On a robot's camera head, a controller board needs a housing; this is the inner half, fixed to the head, and an outer half of equal outline closes it. Dimensions are from the middle of its back. The board, 62 × 88 mm with holes at 54 × 80, is centred 8 mm up and stands on 8 mm press-in standoffs. Two M4 screws hold the half to a lug, 4 mm left, at 13 mm up and 1 mm down. Two round 12 mm sockets with 15 mm flanges, 11 mm deep inside, face down at 15 mm right and 7 mm left. The outer half's four M3 screws stand at 62 × 116 mm. Stay within 80 × 140 × 20 mm. The head pans and tilts indoors, IP42, and 100 a year are made.

Plugs get pulled and the head moves, so the sockets want a stiff wall. At a hundred a year no mould is worthwhile; the half is milled from a 6061 block.

The outline is 72 × 126 mm. This leaves 2.5 mm beside the board, and 13.5 mm between the board's lower edge and the sockets' backs for their leads. Floor and walls are 2.5 mm thick, enough for the press-in standoffs and the sockets' nuts.

The depth of 18 mm comes from the sockets: with their holes midway between floor and rim, a 15 mm flange has 0.25 mm left on either side.

Four corner posts, 9 mm square, take the M3 threads, 8.5 mm deep. They end 2 mm from the board's upper corners. Inside wall corners have a 3.5 mm radius, so a 7 mm cutter can clear the pocket. The lug's screws pass through 4.5 mm holes under the board and go in before it.

CAD program (build123d, mm):

```python
"""Side box."""

from build123d import *

PITCH = {3: 0.5, 4: 0.7, 5: 0.8, 6: 1, 8: 1.25, 10: 1.5}
CLEARANCE = {3: 3.4, 4: 4.5, 5: 5.5, 6: 6.6, 8: 9, 10: 11}
CLINCH_M3 = 4.2
CORNERS = [(-1, -1), (1, -1), (-1, 1), (1, 1)]
SIDES = (-1, 1)
YOKE_LUG_Z = 75
YOKE_LUG_SCREW = 7
SIDE_BOX, SIDE_WALL, SIDE_Y, SIDE_Z, SIDE_SCREWS = (72, 126, 18), 2.5, -4, 69, (62, 116)  # each half
SIDE_SOCKETS = {"inner": (-15, 7), "outer": (-7, 15)}
HEAD_HOLES = (54, 80)
HEAD_BOARD_UP = 8
CENTRED_DOWN = (Align.CENTER, Align.CENTER, Align.MAX)
Y = Vector(0, 1, 0)


def facing(point, way, across=None):
    """A place whose z axis points along way."""
    return Location(Plane(origin=point, x_dir=across, z_dir=way))


def grid(size, z=0, middle=(0, 0)):
    return [Pos(middle[0] + sx * size[0] / 2, middle[1] + sy * size[1] / 2, z) for sx, sy in CORNERS]


def drilled(d, depth):
    Cylinder(d / 2, depth, align=CENTRED_DOWN, mode=Mode.SUBTRACT)


def tapped(m, depth):
    """A blind thread, with the tap drill two pitches deeper."""
    drilled(m, depth)
    drilled(m - PITCH[m], depth + 2 * PITCH[m])


def side_half(sockets):
    """One half of the electronics box, open toward +z."""
    w, h, t = SIDE_BOX
    with BuildPart() as half:
        with BuildSketch():
            RectangleRounded(w, h, 2)
        extrude(amount=t)
        with BuildSketch(Plane.XY.offset(SIDE_WALL)) as room:
            Rectangle(w - 2 * SIDE_WALL, h - 2 * SIDE_WALL)
            with GridLocations(w, h, 2, 2):  # corner posts
                RectangleRounded(18, 18, 1.5, mode=Mode.SUBTRACT)
            fillet(room.vertices().filter_by(lambda v: abs(v.X) > w / 2 - SIDE_WALL - 0.1 or abs(v.Y) > h / 2 - SIDE_WALL - 0.1), 3.5)
        extrude(amount=t, mode=Mode.SUBTRACT)
        with Locations(*[facing((x, -h / 2, (t + SIDE_WALL) / 2), -Y) for x in sockets]):  # GX12
            drilled(12.2, SIDE_WALL)
    return half.part


with BuildPart() as box:
    add(side_half([-y for y in SIDE_SOCKETS["inner"]]))
    with Locations(*grid(SIDE_SCREWS, SIDE_BOX[2])):
        tapped(3, 8.5)
    with Locations(*[(SIDE_Y, YOKE_LUG_Z - SIDE_Z + s * YOKE_LUG_SCREW, SIDE_WALL) for s in SIDES]):
        drilled(CLEARANCE[4], SIDE_WALL)
    with Locations(*grid(HEAD_HOLES, SIDE_WALL, (0, HEAD_BOARD_UP))):
        drilled(CLINCH_M3, SIDE_WALL)

result = box.part
```
